Two brush hoods form a V, and this plate closes a hood's end near the point. Through it the whole wing hangs on the robot. Origin on the floor under the roller's axis, u forward, z up.

The hood's top runs from (−62, 129) over (−20, 122) to (112, 79), then down its front to z = 52. A 2 mm upright gusset meets the rear edge at u = −62, z = 42 to 133. On the side facing the V, a 3 mm tie butts on at z = 69 to 72, u = 74 to 115, and a carrying tower takes M6 bolts at (20, 96) and (62, 82). Below the tie a strip brush crosses, u = 79 to 91, from z = 69 to the floor.

The roller's bearing housing, at z = 50, has a 25 mm spigot and M5 screws at u ±21.5. It leaves downward and shifts 6 mm up, 1 mm down.

A knock on the wing's far end brings about 70 N·m about the vertical. Wet grit; 40 a year.

The knock's 70 N·m must not be left to the two tower bolts' corner of the plate. I let the plate reach from the gusset to the front tie, about 156 mm apart, so the pair can share it with some 450 N each, and weld it to both and to the hood.

It is 5 mm 5052, laser-cut and tumbled. The rear edge is straight and upright from z = 22 to 133, and meets the gusset from z = 42 up. The top follows the hood and stands 3 to 4 mm proud for the weld.

At the front the lower edge rises to z = 69, level with the tie's underside. That makes a notch from u = 74 to 97 through which the strip brush passes freely. Beyond it a short tongue comes down to 50 and closes the hood's front.

The roller's slot is 25.4 mm wide and open below. Two screw slots beside it, z = 49 to 56, let the housing move. The tower's bolts have 6.6 mm holes.

The part in CadQuery (millimetres):

```python
"""Inner plate. x is u, y the height above the floor. The strip brush passes through the notch in its front."""

import cadquery as cq

SIDES = (-1, 1)  # behind and ahead of the roller's axis
WALL = 3
PLATE = 5
CLEAR = {3: 3.4, 4: 4.5, 5: 5.5, 6: 6.6, 8: 9, 12: 13.5}
WING_IN = 67
ROLLER_D = 100
ROLLER_Z = ROLLER_D / 2
HOOD_NARROW = 112  # the front edge at the inner end
HEEL_U = PLATE - WING_IN + 0.3
HEEL_Z = 133
CUP_SPIGOT = 25
CUP_SCREW_U = 21.5
BELT_SET = (-1, 6)  # the housings go up to take the belt, which slides onto a pulley without flanges, and down to tighten it
PLATE_FOOT = 22
NOSE_Z = 72
NOSE_U = 74
CHEEK_BOLTS = [(20, 96), (62, 82)]


def outline(corners, thickness):
    """A plate, centred on z = 0, through the corners (x, y) or (x, y, radius)."""
    body = cq.Workplane("XY").polyline([c[:2] for c in corners]).close().extrude(thickness / 2, both=True)
    for x, y, radius in (c for c in corners if len(c) > 2):
        body = body.edges(cq.selectors.NearestToPointSelector((x, y, 0))).fillet(radius)
    return body


def slots(xs, low, high, width):
    """Upright slots at each x, their end arcs centred at the heights low and high."""
    return (
        cq.Workplane("XY")
        .pushPoints([(x, (low + high) / 2) for x in xs])
        .slot2D(high - low + width, width, 90)
        .extrude(PLATE, both=True)
    )


def roller_seat():
    """The slot that a bearing housing slides up into, and the slots of its two screws."""
    low, high = (ROLLER_Z + z for z in BELT_SET)
    housing = slots([0], -ROLLER_Z, high, CUP_SPIGOT + 0.4)
    screws = slots([s * CUP_SCREW_U for s in SIDES], low, high, CLEAR[5])
    return housing, screws


front, deck = HOOD_NARROW + 3, NOSE_Z - WALL
plate = outline(
    [
        (HEEL_U, PLATE_FOOT),
        (34, PLATE_FOOT, 8),
        (NOSE_U, deck, 4),
        (97, deck, 3),
        (101, ROLLER_Z, 3),
        (front, ROLLER_Z, 3),
        (front, 82, 4),
        (-19, 125),
        (HEEL_U, HEEL_Z),
    ],
    PLATE,
)
for cutter in roller_seat():
    plate = plate.cut(cutter)
plate = plate.cut(cq.Workplane("XY").pushPoints(CHEEK_BOLTS).circle(CLEAR[6] / 2).extrude(PLATE, both=True))

result = plate
```
